This is the replaceable floor of a duct that returns steel shot from a blasting wheel to its hopper; it must also scoop up shot that skims the hull. Coordinates are from the robot's centre, x right and y up the hull. It lies on a head plate whose top is 28 mm off the hull, under a milled casing with 3 mm walls whose outside reaches x = 131.5 and y = 221.5. Shot arrives through an opening from y = 58 to 96, which extends to y = 123 right of x = 80. A strike plate stands there, its inner face at a radius of 126 mm about (0, 145). The wheel housing ends at x = 70 and the hopper at x = 58; the hopper's sieve has its top at y = 183.5. M4 screws clamp the casing at (76, 52), (66, 175), (119, 209) and (-2, 214); another screw passes at (87, 50). Welds 6 mm high pass below.

Shot slides over this floor all the time, so I take 2 mm wear plate of 450 HB, cut by laser. One L-shaped sheet runs up beside the housing and turns left to the hopper. It ends 0.3 mm above the sieve, so the sieve is kept down and no gap swallows shot.

The scoop is part of the same sheet: a tongue 41 mm wide, bent down 45 degrees at y = 123. Its inner radius is 6 mm, three times the thickness, because plate this hard cracks in a tight bend. The flat of 25.5 mm brings the tip to 8.2 mm off the hull, above a 6 mm weld. Shot that runs lower than the tip passes under it, and is left to a rubber curtain at y = 126. One side tapers, so the tip is 35 mm wide and keeps clear of the curved strike plate. Slots beside the tongue let it bend without tearing the floor. If they stopped at y = 123, just where the bend begins, with sharp corners, plate this hard could crack from there. So both slots run one thickness further, to y = 125, with their corners rounded to 1 mm.

Only a strip 4 to 5 mm wide is left along the outer wall beside the opening. It lies clamped under the casing. Four of the 4.5 mm holes let the casing's own screws hold the liner, so it needs none.

CAD program (FreeCAD, mm):

```python
"""Floor liner. Its ramp dips through the head plate, and scoops the shot that runs low over the hull into the duct.
x and y are the robot's; z = 0 is the head plate's top, 28 mm off the hull"""

import FreeCAD as App
import Part
from FreeCAD import Vector
from math import sin, tan

RIGHT = Vector(1, 0, 0)
UP = Vector(0, 0, 1)
CLEARANCE = {2.5: 2.9, 3: 3.4, 4: 4.5, 5: 5.5, 6: 6.6, 8: 8.5}
HEAD_Y = 145
HEAD_D = 316
STACK_W = 140
MOTOR_PLATE_Y, MOTOR_PLATE_T, SEAL_PLATE_T, LINER_T, CHAMBER_T, WHEEL_COVER_T = 33, 14, 11, 3, 32, 10
SEAL_PLATE_Y = MOTOR_PLATE_Y + MOTOR_PLATE_T
HOUSING_Y, HOUSING_T = SEAL_PLATE_Y + SEAL_PLATE_T, CHAMBER_T + 2 * LINER_T
WHEEL_COVER_Y = HOUSING_Y + HOUSING_T
HOPPER_Y = WHEEL_COVER_Y + WHEEL_COVER_T
PLAY, SHEET_PLAY = 0.3, 0.7  # round milled and flat pieces; round bent and rolled ones
HOPPER_W = 116
ROOM_RADIUS = 6.2
SIEVE_Y = 182
SIEVE_T = 1.5
STRIKE_R = 126
STRIKE_T = 5
FLOOR_T = 2
BEND_T = 2.5
DUCT_TOP = 216
DUCT_OUT = STRIKE_R + BEND_T
SIEVE_TOP = SIEVE_Y + SIEVE_T
CASING_WALL, CASING_R, CASING_REAR, CASING_END_X, CASING_CORNER, CASING_IN, CASING_KNEE_Y = 3, 133.5, 46, -10, 30, 73, 168
RAMP_Y, RAMP_R, RAMP_ANGLE, RAMP_L, RAMP_XS, RAMP_TIP_X, RAMP_RELIEF = 123, 6, 45, 25.5, (81, 122), 116, 3
RELIEF_END, RELIEF_R = RAMP_Y + FLOOR_T, 1  # one thickness past the bend, and rounded, so that the hard plate doesn't crack there
CASING_SCREWS = [(76, 52), (66, 175), (119, 209), (-2, 214)]
FRAME_BAR = 10
FRAME_FRONT = 126
LIP_T = 3
LIP_Y = HOUSING_Y - LIP_T
FRAME_REAR = LIP_Y - FRAME_BAR
FRAME_SCREWS = [(-82, 52), (-82, 102), *[(x, FRAME_FRONT - FRAME_BAR / 2) for x in (-33, 42, 66)], (87, FRAME_REAR + FRAME_BAR / 2)]


def outline(corners):
    """A face through corners (x, y), or (x, y, radius) where the corner is rounded."""
    points = [Vector(corner[0], corner[1], 0) for corner in corners]
    bends = []
    for i, (point, corner) in enumerate(zip(points, corners)):
        if len(corner) == 2:
            bends.append([point])
            continue
        radius = corner[2]
        back = (points[i - 1] - point).normalize()
        ahead = (points[(i + 1) % len(points)] - point).normalize()
        half = back.getAngle(ahead) / 2
        setback = radius / tan(half)
        middle = point + (back + ahead).normalize() * (radius / sin(half) - radius)
        bends.append([point + back * setback, middle, point + ahead * setback])
    edges = []
    for i, bend in enumerate(bends):
        edges.append(Part.LineSegment(bends[i - 1][-1], bend[0]).toShape())
        if len(bend) == 3:
            edges.append(Part.Arc(*bend).toShape())
    return Part.Face(Part.Wire(edges))


def strike_side(corners, r):
    """A plate whose right rear corner is cut off by an arc about the head's middle."""
    corner = Part.makeBox(HEAD_D, HEAD_Y, FLOOR_T).cut(Part.makeCylinder(r, FLOOR_T, Vector(0, HEAD_Y, 0)))
    return outline(corners).extrude(UP * FLOOR_T).cut(corner)


def casing_outline(reach, radius):
    """It keeps clear of the wheel housing and the hopper; reach and radius: the rear edge of its arm, and the corner under it."""
    stack, side, right, top, r = STACK_W / 2 + PLAY, HOPPER_W / 2 + PLAY, DUCT_OUT + CASING_WALL, DUCT_TOP + BEND_T + CASING_WALL, ROOM_RADIUS
    return strike_side([(stack, CASING_REAR), (right, CASING_REAR), (right, top, CASING_CORNER), (CASING_END_X, top, 3), (CASING_END_X, reach), (side, reach, radius), (side, CASING_KNEE_Y),
                        (CASING_IN, CASING_KNEE_Y, r), (CASING_IN, HOPPER_Y + r, r), (stack, HOPPER_Y)], CASING_R + CASING_WALL)


def floor_plate():
    """Open over the mouth, with a relief on each side of the ramp"""
    rear, front, relief, end = HOUSING_Y - PLAY, WHEEL_COVER_Y + PLAY, RAMP_XS[0] - RAMP_RELIEF, DUCT_OUT - 1
    left, right = RAMP_XS
    mouth = strike_side([(0, rear), (end, rear), (end, RELIEF_END, RELIEF_R), (right, RELIEF_END, RELIEF_R), (right, RAMP_Y), (left, RAMP_Y), (left, RELIEF_END, RELIEF_R),
                         (relief, RELIEF_END, RELIEF_R), (relief, front), (0, front)], STRIKE_R + STRIKE_T + SHEET_PLAY)
    plate = casing_outline(SIEVE_TOP + PLAY, 1).cut(mouth)
    for x, y in [*CASING_SCREWS, FRAME_SCREWS[-1]]:
        plate = plate.cut(Part.makeCylinder(CLEARANCE[4] / 2, FLOOR_T, Vector(x, y, 0)))
    return plate


left, right = RAMP_XS
axis = Vector(0, RAMP_Y, -RAMP_R)
section = Part.Face(Part.makePolygon([Vector(left, RAMP_Y, 0), Vector(right, RAMP_Y, 0), Vector(right, RAMP_Y, FLOOR_T), Vector(left, RAMP_Y, FLOOR_T), Vector(left, RAMP_Y, 0)]))
bend = section.revolve(axis, RIGHT, RAMP_ANGLE)
ramp = outline([(left, RAMP_Y), (left, RAMP_Y - RAMP_L), (RAMP_TIP_X, RAMP_Y - RAMP_L), (right, RAMP_Y)]).extrude(UP * FLOOR_T)
ramp.rotate(axis, RIGHT, RAMP_ANGLE)
liner = floor_plate().fuse(bend).fuse(ramp).removeSplitter()

result = liner
Part.show(result)
```
